- Wearing face of a parking brake that keeps a hanging tool from swivelling by itself.
- It is carried by the flat end of a round steel shoe, 25 mm in diameter. The shoe's length can be matched to it.
- It presses on a flat, zinc-plated steel disc, 70 mm from the disc's axis.
- Force: 2.1 kN at 6 bar, 2.5 kN at 7 bar. The brake must hold 60 N m at 6 bar.
- The shoe slides in a bush of 25 mm bore that ends 3 mm above the disc. When open, the brake has 1 mm of air; the cylinder's stroke is 5 mm.
- It holds a standing tool, and seldom stops a moving one. Glass dust and some damp.
- Yearly need: 200, plus spares.

60 N m at 70 mm is 860 N of drag from 2.1 kN of push, so the face needs a friction of 0.4. Bare steel on steel would be unsteady and would score the disc. A phenolic friction laminate gives that value, stands the pressure and doesn't rust fast to the disc.

The piece is a plain disc cut from sheet and glued to the shoe. There are no rivets or holes to lose area.

Its diameter is 24.2 mm. With the brake open, part of its thickness lies inside the 25 mm bush, so it needs 0.4 mm of air all round to slide freely even if glued slightly off centre. The pressure is 2,500 N / 460 mm² = 5.4 MPa at most.

It is 4 mm thick, which matches the 4 mm of stroke left after the air is taken up. Friction in glass dust and damp is to be tested.

The part in CadQuery (millimetres):

```python
"""Small lining."""

import cadquery as cq

SEAM = 0.2  # half of the air all round the lining in its bush
SMALL_BRAKE = dict(shoe=25)
LINING_T = 4
brake = SMALL_BRAKE

lining = cq.Workplane("XY").circle(brake["shoe"] / 2 - 2 * SEAM).extrude(LINING_T)

result = lining
```
